Background: a cargo drone stands on bent-tube skids. Each leg's top fits into this part, which joins it to a flat plate under the frame.

- The plate is level, 15 mm thick, of weldable aluminium. The leg's axis meets its underside at 27.2 degrees from the vertical.
- The leg is a 35 mm coated tube, cut square. Its end stops 10 mm short of the plate, measured on the axis.
- A bent skid must come out with hand tools.
- In a crash landing the leg is meant to yield first, at 760 N m. By then the joint at the plate sees 840 N m, and this part must survive it.
- It is outdoors, in rain and salt.
- Yearly need: 240.

The leg is the fuse here, so the socket has to outlast it even where welding has softened it. I start from 6061 tube of 50 mm and bore it to 35.3, which leaves 0.3 for the leg's coating and some play. The section modulus is π(50⁴ - 35.3⁴) / (32 × 50) = 9,220 mm³, so 840 N m makes 91 MPa. Softened 6061 just bears that. With 1 mm less wall it would be 109 MPa, which is too much.

The top is sawn at 27.2 degrees, so the sleeve sits flat on the plate and can be welded all round. On the axis it is 62 mm long and grips 52 mm of leg.

Two cross holes of 6.6, at 24 and 44 mm from the plate, take M6 bolts. A skid's two legs aren't parallel, so a bent one first comes off the frame with its sockets and plates. Then the bolts are removed and each socket is drawn off its leg. The mouth has a 1 mm chamfer to lead the leg in.

Sawing and boring stock tube needs no tooling.

CAD program (CadQuery, mm):

```python
"""Leg socket. The origin lies where the leg's axis meets the plate's underside, and z runs down the leg. A mitred sleeve, TIG welded to the plate with a fillet of 6. When the leg yields, the metal that the weld has softened bears 90 MPa."""

import math
import cadquery as cq

CLEAR = {3: 3.4, 4: 4.5, 5: 5.5, 6: 6.6}  # clearance holes
SKID_LEAN = 23
SKID_RAKE = 15
LEG_SOCKET_D = 50
LEG_SOCKET_BORE = 35.3
LEG_SOCKET_L = 62
LEG_BOLTS = (24, 44)
LEG_TILT = math.degrees(math.acos(math.cos(math.radians(SKID_LEAN)) * math.cos(math.radians(SKID_RAKE))))

socket = (
    cq.Workplane("XY", origin=(0, 0, LEG_SOCKET_L))
    .circle(LEG_SOCKET_D / 2)
    .extrude(-2 * LEG_SOCKET_L)
    .faces(">Z")
    .workplane()
    .cskHole(LEG_SOCKET_BORE, LEG_SOCKET_BORE + 2, 90)
)

mitre = (
    cq.Workplane("XY")
    .transformed(rotate=(0, LEG_TILT, 0))
    .rect(4 * LEG_SOCKET_L, 4 * LEG_SOCKET_L)
    .extrude(-2 * LEG_SOCKET_L)
)

bolts = (
    cq.Workplane("XZ")
    .pushPoints([(0, down) for down in LEG_BOLTS])
    .circle(CLEAR[6] / 2)
    .extrude(LEG_SOCKET_D, both=True)
)

result = socket.cut(mitre).cut(bolts)
```
